Roll control for the left wing of a survey drone of 2 m span. Frame: x forward, y outboard, z up from the wing's flat underside.

- It fills the wing's trailing edge from y 430 to y 943. The wing's trailing edge runs along x = -263 + 0.027y and is 0.9 mm thick.
- The hinge line lies in the underside at x -200; the wing ends at x -199.5 there, and from there up its rear face leans forward by 22°.
- It swings 20° up and 12° down.
- The control horn has two 3 mm pegs, 5 mm long, which enter from below at x -210 and -217, y 452.
- Air load is 60 N mm about the hinge at 60 km/h. The horn is at the inner end, so the whole length must follow it without twisting much.
- Outdoor use, painted. 60 a year.

The horn drives the inner end and the air works on all 513 mm, so twist decides the section. A solid wedge resists it without ribs or joints. In spruce, at about 0.45 g/cm³, it weighs some 47 g; the same wedge in solid nylon would weigh more than twice that. Bevelled stock needs only sawing and a little routing.

The underside is flat, to lie in the wing's plane. The front face stands at x -200.5, which leaves a 1 mm gap to the wing at the underside. At 20° up its top edge comes 2.8 mm ahead of the hinge line; as the wing's face leans 22°, about 1 mm stays clear. From the 0.9 mm trailing edge the top rises by 0.17 mm per mm, so the front is 9.6 mm thick at the inner end and 7.2 at the outer, as the chord shrinks.

Two 3.3 mm holes go right through for the horn's pegs, with room for glue. The wood is over 6 mm thick there, so the 5 mm pegs stay below the top.

CAD program (build123d, mm):

```python
"""Left aileron."""

from build123d import *

GLUE = 0.3  # on the diameter of a bonded seat
TRAILING_X, TRAILING_SWEEP, TRAILING_T = -263, 0.027, 0.9
HINGE_X = -200
HINGE_GAP = 1
AILERON_Y = (430, 943)
SURFACE_WEDGE = 0.17
AILERON_BAY_Y = 452
HORN_PEGS = (-10, -17)
HORN_PEG_D = 3
Z = Vector(0, 0, 1)
CUT = Mode.SUBTRACT


def boss(start, way, d, length, mode=Mode.ADD):
    """A round from start along way."""
    with Locations(Plane(start, z_dir=way)):
        Cylinder(d / 2, length, align=(Align.CENTER, Align.CENTER, Align.MIN), mode=mode)


def bore(start, way, d, length, lead=0.0):
    """A hole from start along way, with a lead-in."""
    boss(start, way, d, length, CUT)
    if lead:
        with Locations(Plane(start, z_dir=way)):
            Cone(d / 2 + lead, d / 2, lead, align=(Align.CENTER, Align.CENTER, Align.MIN), mode=CUT)


def trailing_x(y):
    return TRAILING_X + TRAILING_SWEEP * y


span = AILERON_Y
horn_y = AILERON_BAY_Y

front = HINGE_X - HINGE_GAP / 2
with BuildPart() as surface:
    for y in span:
        back = trailing_x(y)
        with BuildSketch(Plane.XZ.offset(-y)):
            Polygon((back, 0), (front, 0), (front, TRAILING_T + SURFACE_WEDGE * (front - back)), (back, TRAILING_T), align=None)
    loft(ruled=True)
    for x in HORN_PEGS:
        bore((HINGE_X + x, horn_y, 0), Z, HORN_PEG_D + GLUE, 15)

result = surface.part
```
